Central frame and suction room of a pool robot. Datum: its centre at floor level; x travel, y across, z up (mm). Sides: (x, z).

- Motor box: four lugs, x ±50, y ±162, z 48, 4.2 screws.
- Guard: same places, z 27, 3.5 screws.
- Shell: x ±121, y ±165, z 106, 4.2 screws.
- Rollers: (±189, 37.5); Ø20 bush heads enter from outside, y ±201.3 to 208.8.
- Track pulleys: (0, 94), Ø26 hub through the wall.
- Tracks: y ±176 to 198; tread bars reach 30.1 from the track pulley's axis, the lower run's teeth reach up to z 15.8.
- Guide wheels: (±52, 90), bore 20.3, y ±175.2 to 198.8.
- Side plates: (±80, 101), (±114, 84), 4.2 screws, seats y ±189; spigots inside the guide wheels, Ø15.0 at the pin's mouth, Ø14.8 at the tip.
- Drain valves: (±88, 37.5), Ø30 discs on faces y ±174, Ø4.3 stems.
- Floats: on the -Y side only, (±42, 37.5), Ø9.2 bores.
- Lid: closes at z 15; barbs 29 wide hook at (0, 24), y ±162.75.
- Loads: roller 150 N up, shell 200 N up, lid 130 N down.
- Shaded pool water; 20,000 a year.

So many interfaces on one frame call for a single moulding, and 20,000 a year pays for its slides. It sits in shade, so ABS will do.

The chassis is a ring of walls 2.5 to 3.6 mm thick, open above and below. The room widens both ways from z 48, where the mould halves meet at the motor mounts. A slide on each side forms the pins, forks and valve openings.

Outriggers 38 mm deep carry the forks past the end walls. Each fork is 36 mm deep and closes round its bush. With 150 N at 44 mm, its channel section of 1,020 mm³ sees 6.5 MPa in bending.

Pilots of Ø7 on the mounts locate the motor box before its screws go in. The guide wheels turn on hollow Ø20 pins, whose bores also take the side plate's spigots. Towers cored from below hold the shell screws. The walls step in at the two barbs, each of which has a window to hook into.

The model, in FreeCAD:

```python
"""Chassis."""

import math

import FreeCAD as App
import Part
from FreeCAD import Vector

SIDES = (1, -1)
DRAFT, FINE_DRAFT = 1, 0.6
FAR = 600  # reach of cutters
BIG_PILOT = 3.4
BIG_BOSS = 9
SMALL_PILOT = 2.9
WALL = 3
WELL_X = 121
WELL_Y = 165
TOWER_Z = 106
CUP_D = 14.6  # the cup that stands in the shell's screw wells at +X
ROLLER_X = 189
ROLLER_R = 37.5
ROLLER_Z = ROLLER_R
PITCH, DRIVE_TEETH = 10, 15
TRACK_BACK = 2.25
TREAD_HEIGHT = 4
DRIVE_Z = 94
GUIDE_X = 52
GUIDE_Z = 90
GUIDE_PIN = 20
GUIDE_BORE = 14.6
SHROUD_GAP, SHROUD_ARC, SHROUD_Y = 0.8, 130, 197  # a shroud over the tread bars keeps the teeth from climbing out of the central pulley
DRIVE_R = DRIVE_TEETH * PITCH / math.tau
BUSH_HEAD = 20
WHEEL_Y, WHEEL_WIDTH = 175.2, 23.6  # central pulleys and guide wheels
DRIVE_HUB = 26
PLAY, LEAD_IN = 0.3, 0.6  # running clearance between mouldings; chamfer of pins and spigots
PLATE_EARS = [(80, 101), (114, 84)]
PLATE_BOSS_Y = 189
CHASSIS_X, CHASSIS_Y, CHASSIS_Z, ROOM_X, ROOM_Y, MOUNT_Z = 145, 174, 15, 141.7, 170.5, 48
CREST_CORNER_Z, CREST_SIDE_Z, CREST_END_Z = 98, 146, 128
MOUNT_X, MOUNT_Y, MOUNT_LENGTH, MOUNT_PILOT, MOUNT_PILOT_HEIGHT = 50, 162, 21, 7, 3
OUTRIGGER_X, OUTRIGGER_DEPTH, OUTRIGGER_Y, FORK_Y, FORK_WEB, FORK_RIM = 112, 38, 208.6, 202, 3.6, 2.6
OUTRIGGER_Z = (ROLLER_Z - OUTRIGGER_DEPTH / 2, ROLLER_Z + OUTRIGGER_DEPTH / 2)
VALVE_X = 88
VALVE_OPENING = 24
VALVE_STEM = 4
FLOAT_X, FLOAT_SIZE, FLOAT_PEG = 42, (58, 30, 29), 10
CATCH_WIDTH = 29
CATCH_Z = 24
KEEPER_X, KEEPER_Y, KEEPER_Z = 26, 162.5, 59  # the wall steps in at each catch, which leaves 14 for a fingertip between tab and track
LID_Z = 12
RIB = 2.2


def tan(angle):
    return math.tan(math.radians(angle))


def both(points):
    """Places on the +Y side together with their mirror images."""
    return [(p[0], side * p[1], *p[2:]) for side in SIDES for p in points]


def corners(x, y):
    return [(sx * x, sy * y) for sx in SIDES for sy in SIDES]


def level(z):
    return App.Placement(Vector(0, 0, z), App.Rotation())


def flank(y):
    """A plane across the robot's side: draw in (x, z); a negative height points toward +Y."""
    return App.Placement(Vector(0, y, 0), App.Rotation(Vector(1, 0, 0), 90))


def place(plane, solid, points=((0, 0),)):
    """Copies of a solid at points of a plane."""
    return [solid.transformed((plane * App.Placement(Vector(*p), App.Rotation())).toMatrix()) for p in points]


def polygon(points):
    """A closed wire through (x, y) points."""
    vectors = [Vector(x, y, 0) for x, y in points]
    return Part.makePolygon(vectors + vectors[:1])


def loop(arcs):
    """A closed wire of arcs joined by lines."""
    edges = []
    for arc, following in zip(arcs, arcs[1:] + arcs[:1]):
        start = arc.valueAt(arc.LastParameter)
        end = following.valueAt(following.FirstParameter)
        edges += [arc, Part.makeLine(start, end)]
    return Part.Wire(edges)


def taper(outline, height, draft=FINE_DRAFT):
    """A solid that narrows by its draft; outline(grow) draws its section, grown all round."""
    top = outline(-abs(height) * tan(draft))
    top.translate(Vector(0, 0, height))
    return Part.makeLoft([outline(0), top], True, True)


def block(length, width, height, draft=FINE_DRAFT, radius=0):
    """A drafted block, centred on the origin, with rounded corners if it has a radius."""

    def outline(grow):
        x, y = length / 2 + grow, width / 2 + grow
        if not radius:
            return polygon([(-x, -y), (x, -y), (x, y), (-x, y)])
        r = radius + grow
        centres = [(x - r, y - r), (r - x, y - r), (r - x, r - y), (x - r, r - y)]
        return loop([Part.makeCircle(r, Vector(cx, cy, 0), Vector(0, 0, 1), 90 * i, 90 * i + 90)
                     for i, (cx, cy) in enumerate(centres)])

    return taper(outline, height, draft)


def slot(length, width, height, draft=FINE_DRAFT):
    """A drafted block with round ends, long in Y."""
    reach = (length - width) / 2

    def outline(grow):
        r = width / 2 + grow
        return loop([Part.makeCircle(r, Vector(0, reach, 0), Vector(0, 0, 1), 0, 180),
                     Part.makeCircle(r, Vector(0, -reach, 0), Vector(0, 0, 1), 180, 360)])

    return taper(outline, height, draft)


def boss(d, height, draft=DRAFT):
    """A round boss or core pin that stands on the plane (hangs, if height is negative) and narrows by its draft."""
    axis = Vector(0, 0, height)
    if not draft:
        return Part.makeCylinder(d / 2, abs(height), Vector(0, 0, 0), axis)
    return Part.makeCone(d / 2, d / 2 - abs(height) * tan(draft), abs(height), Vector(0, 0, 0), axis)


def crest():
    """All that lies under the arched top of the chassis walls."""
    under = []
    for along, across, half, top in ((Vector(1, 0, 0), Vector(0, 1, 0), CHASSIS_X, CREST_SIDE_Z),
                                     (Vector(0, 1, 0), Vector(1, 0, 0), CHASSIS_Y, CREST_END_Z)):
        x, z = half + 9, CREST_CORNER_Z - 18 * (top - CREST_CORNER_Z) / half
        points = [along * u + across * -FAR + Vector(0, 0, v) for u, v in (
            (0, top), (x, z), (FAR, z), (FAR, -FAR), (-FAR, -FAR), (-FAR, z), (-x, z))]
        arc = Part.Arc(points[-1], points[0], points[1]).toShape()
        wire = Part.Wire([arc] + Part.makePolygon(points[1:]).Edges)
        under.append(Part.Face(wire).extrude(across * (2 * FAR)))
    return under[0].fuse(under[1])


PLATE_SCREWS = [(side * x, z) for x, z in PLATE_EARS for side in SIDES]
GUIDE_PINS = [(side * GUIDE_X, GUIDE_Z) for side in SIDES]
BUSH_PINS = [(side * ROLLER_X, ROLLER_Z) for side in SIDES]


def chassis_room():
    """The room between the chassis walls: it opens up and down from the level of the motor mounts."""
    upper, lower = [block(2 * ROOM_X, 2 * ROOM_Y, height, -FINE_DRAFT, 2) for height in (140, -60)]
    room = upper.fuse(lower)
    keepers = []
    for height in (KEEPER_Z - MOUNT_Z, -60):  # keepers of the lid's catches
        keepers += place(level(0), block(2 * KEEPER_X, 20, height, FINE_DRAFT, 2), both([(0, KEEPER_Y + 10)]))
    return place(level(MOUNT_Z), room.cut(keepers))[0]


def chassis_ends():
    """All that lies between the leaning outer faces of the end walls."""
    low, high = [CHASSIS_X + (z - CHASSIS_Z) * tan(FINE_DRAFT) for z in (0, 200)]
    points = [Vector(x, -FAR, z) for x, z in ((-low, 0), (low, 0), (high, 200), (-high, 200), (-low, 0))]
    return Part.Face(Part.makePolygon(points)).extrude(Vector(0, 2 * FAR, 0))


def fork_face():
    """All that lies beyond the inner face of the +Y forks, which leans by the draft."""
    low, high = [FORK_Y - (z - ROLLER_Z) * tan(FINE_DRAFT) for z in (0, 100)]
    points = [Vector(-FAR, y, z) for y, z in ((low, 0), (FAR, 0), (FAR, 100), (high, 100), (low, 0))]
    return Part.Face(Part.makePolygon(points)).extrude(Vector(2 * FAR, 0, 0))


def fork_outline(depth, start, grow):
    """A bar from start to the +X roller whose end is cut back round the bush."""
    half = depth / 2 + grow
    cut = depth / 4 + grow * (2 - math.sqrt(2))
    x = ROLLER_X + half
    return polygon([(start - grow, ROLLER_Z - half), (x - cut, ROLLER_Z - half), (x, ROLLER_Z - half + cut),
                    (x, ROLLER_Z + half - cut), (x - cut, ROLLER_Z + half), (start - grow, ROLLER_Z + half)])


def make_fork(depth):
    """The fork at +X, +Y."""
    height = FORK_Y - 1 - OUTRIGGER_Y
    fork = place(flank(FORK_Y - 1), taper(lambda grow: fork_outline(depth, CHASSIS_X - 1.5, grow), height))[0]
    fork = fork.cut(place(flank(FORK_Y - 1), boss(BUSH_HEAD + 0.1, height, -FINE_DRAFT), BUSH_PINS[:1]))
    fork = fork.common(fork_face())
    pocket = taper(lambda grow: fork_outline(depth - 2 * FORK_RIM, CHASSIS_X + 1, grow), -FORK_WEB, -DRAFT)
    pocket = pocket.cut(place(level(0), boss(BUSH_HEAD + 2 * FORK_RIM, -FORK_WEB, DRAFT), BUSH_PINS[:1]))
    return fork.cut(place(flank(FORK_Y + FORK_WEB), pocket))


def outrigger_outline(grow):
    """Both outriggers, and the skid that joins them."""
    z0, z1 = OUTRIGGER_Z
    outer, inner = CHASSIS_X + 2 + grow, OUTRIGGER_X - grow
    low, high = z0 - grow, z1 + grow
    skid = z0 + 3.2 + grow  # skid over the track's lower run
    return polygon([(-outer, low), (outer, low), (outer, high), (inner, high),
                    (inner, skid), (-inner, skid), (-inner, high), (-outer, high)])


def shroud_outline(grow):
    """An arched slot round the axis of the central pulley."""
    radius = DRIVE_R + TRACK_BACK + TREAD_HEIGHT + SHROUD_GAP + WALL / 2
    half = WALL / 2 + grow
    a0, a1 = [math.radians(90 + s * SHROUD_ARC / 2) for s in (-1, 1)]

    def polar(r, angle):
        return Vector(r * math.cos(angle), r * math.sin(angle), 0)

    outer, inner = radius + half, radius - half
    tip0 = polar(radius, a0) + polar(half, a0 - math.pi / 2)
    tip1 = polar(radius, a1) + polar(half, a1 + math.pi / 2)
    return Part.Wire([
        Part.Arc(polar(outer, a0), Vector(0, outer, 0), polar(outer, a1)).toShape(),
        Part.Arc(polar(outer, a1), tip1, polar(inner, a1)).toShape(),
        Part.Arc(polar(inner, a1), Vector(0, inner, 0), polar(inner, a0)).toShape(),
        Part.Arc(polar(inner, a0), tip0, polar(outer, a0)).toShape(),
    ])


def track_side():
    """What stands out from the +Y wall: outriggers, forks, skid, shroud, pins and pegs."""
    z0, z1 = OUTRIGGER_Z
    reach, depth = CHASSIS_Y - OUTRIGGER_Y, z1 - z0 - 2
    wall = flank(CHASSIS_Y)
    side = place(wall, taper(outrigger_outline, reach))[0].common(chassis_ends())
    fork = make_fork(depth)  # each fork is as deep as its outrigger, and closes round the bush
    side = side.fuse([fork, fork.mirror(Vector(0, 0, 0), Vector(1, 0, 0))])
    side = side.cut(place(flank(OUTRIGGER_Y),
                          block(CHASSIS_X - OUTRIGGER_X - 5.4, z1 - z0 - 6, -reach, FINE_DRAFT, 2),
                          [(s * (OUTRIGGER_X + CHASSIS_X) / 2, (z0 + z1) / 2) for s in SIDES]))
    # shroud of the central pulley
    added = place(wall, taper(shroud_outline, CHASSIS_Y - SHROUD_Y), [(0, DRIVE_Z)])
    # hollow pins of the guide wheels
    added += place(wall, boss(GUIDE_PIN + 6, CHASSIS_Y - WHEEL_Y + PLAY, 0), GUIDE_PINS)
    added += place(wall, boss(GUIDE_PIN, CHASSIS_Y - WHEEL_Y - WHEEL_WIDTH, FINE_DRAFT), GUIDE_PINS)
    # thrust face of the central pulley
    added += place(wall, boss(DRIVE_HUB + 14, CHASSIS_Y - WHEEL_Y + PLAY, 0), [(0, DRIVE_Z)])
    # pegs for floats; those on the +Y side stay bare
    pegs = [(s * FLOAT_X, ROLLER_Z) for s in SIDES]
    added += place(wall, boss(FLOAT_PEG, -FLOAT_SIZE[2] + 3, FINE_DRAFT), pegs)
    bores = place(wall, boss(FLOAT_PEG - 5, -FLOAT_SIZE[2], -FINE_DRAFT), pegs)
    bores += place(wall, boss(GUIDE_BORE, -30, -FINE_DRAFT), GUIDE_PINS)
    # screw bosses for the side plate
    added += place(flank(PLATE_BOSS_Y), boss(BIG_BOSS, PLATE_BOSS_Y - CHASSIS_Y, -DRAFT), PLATE_SCREWS)
    bores += place(flank(PLATE_BOSS_Y), boss(BIG_PILOT, PLATE_BOSS_Y - CHASSIS_Y, FINE_DRAFT), PLATE_SCREWS)
    return side.fuse(added).cut(bores).removeSplitter()


def wall_openings():
    """What passes through the +Y wall."""
    # drain openings with four spokes
    drain = boss(VALVE_OPENING, -6, -FINE_DRAFT).cut([
        boss(2 * VALVE_STEM, -6, FINE_DRAFT),
        block(VALVE_OPENING + 2, 2.6, -6),
        block(2.6, VALVE_OPENING + 2, -6),
    ])
    drain = drain.fuse(boss(VALVE_STEM, -6, -FINE_DRAFT))
    openings = place(flank(ROOM_Y - 1), drain, [(s * VALVE_X, ROLLER_Z) for s in SIDES])
    openings += place(flank(ROOM_Y - 1), boss(DRIVE_HUB + PLAY, -6, -FINE_DRAFT), [(0, DRIVE_Z)])
    # the keeper is hollow under and over the skid
    for low, high in ((LID_Z, OUTRIGGER_Z[0] - 0.1), (OUTRIGGER_Z[0] + 3.3, KEEPER_Z - WALL)):
        openings += place(flank(KEEPER_Y + CHASSIS_Y - ROOM_Y),
                          block(2 * (KEEPER_X - WALL), high - low, KEEPER_Y - ROOM_Y, -FINE_DRAFT),
                          [(0, (low + high) / 2)])
    # window for the lid's catch
    openings += place(flank(KEEPER_Y - 1), block(CATCH_WIDTH + 4, 10, -6, -FINE_DRAFT), [(0, CATCH_Z + 5)])
    return openings


def tower_pockets():
    """They thin the towers' heads from outside the +Y wall."""
    return place(flank(CHASSIS_Y + 1), block(6, 14, 5.5, DRAFT, 1.5), [(s * WELL_X, TOWER_Z - 9.5) for s in SIDES])


def tower(radius, height):
    return slot(20 + 2 * radius, 2 * radius, height, DRAFT)


def with_opposite(solids):
    """Solids of the +Y side together with their copies turned to the -Y side."""
    return solids + [s.rotated(Vector(0, 0, 0), Vector(0, 0, 1), 180) for s in solids]


def make_chassis():
    chassis = Part.makeBox(2 * CHASSIS_X + 6, 2 * CHASSIS_Y, CREST_SIDE_Z,
                           Vector(-CHASSIS_X - 3, -CHASSIS_Y, CHASSIS_Z))
    chassis = chassis.common(chassis_ends()).common(crest()).cut(chassis_room())

    # towers for the shell screws, cored from below
    towers = place(level(MOUNT_Z), tower(6.2, TOWER_Z - MOUNT_Z), corners(WELL_X, WELL_Y + 10))
    cores = place(level(MOUNT_Z), slot(9, 7.4, TOWER_Z - MOUNT_Z - 19), corners(WELL_X, WELL_Y + 0.8))
    # mounts of the motor unit and its guard
    towers += place(level(MOUNT_Z), tower(BIG_BOSS / 2 + 0.3, -MOUNT_LENGTH), corners(MOUNT_X, MOUNT_Y + 10))
    cores += place(level(MOUNT_Z - MOUNT_LENGTH), block(4.4, 3.6, MOUNT_LENGTH - WALL),
                   corners(MOUNT_X, MOUNT_Y + 6.2))
    towers = towers[0].fuse(towers[1:]).cut(cores)
    towers = towers.common(Part.makeBox(FAR, 2 * CHASSIS_Y - 2, FAR, Vector(-FAR / 2, 1 - CHASSIS_Y, -FAR / 2)))
    chassis = chassis.fuse(towers).removeSplitter()

    # notches for the shell's wells
    chassis = chassis.cut(place(level(TOWER_Z), block(CUP_D + 2 * RIB + 3, 12, 20, -DRAFT),
                                corners(WELL_X, CHASSIS_Y)))
    chassis = chassis.cut(place(level(TOWER_Z), boss(BIG_PILOT, -16.5, FINE_DRAFT), corners(WELL_X, WELL_Y)))

    # pilots of the motor unit
    mounts = corners(MOUNT_X, MOUNT_Y)
    pilots = place(level(MOUNT_Z), boss(MOUNT_PILOT, MOUNT_PILOT_HEIGHT - LEAD_IN, 0), mounts)
    pilots += place(level(MOUNT_Z + MOUNT_PILOT_HEIGHT - LEAD_IN), boss(MOUNT_PILOT, LEAD_IN, 35), mounts)
    chassis = chassis.fuse(pilots)
    for z, pilot, depth in ((MOUNT_Z + MOUNT_PILOT_HEIGHT, BIG_PILOT, -11.5), (MOUNT_Z - MOUNT_LENGTH, SMALL_PILOT, 8.5)):
        chassis = chassis.cut(place(level(z), boss(pilot, depth, FINE_DRAFT), mounts))

    chassis = chassis.fuse(with_opposite([track_side()])).removeSplitter()
    chassis = chassis.cut(with_opposite(wall_openings()))
    chassis = chassis.cut(with_opposite(tower_pockets()))
    return chassis.removeSplitter()


result = make_chassis()
Part.show(result)
```
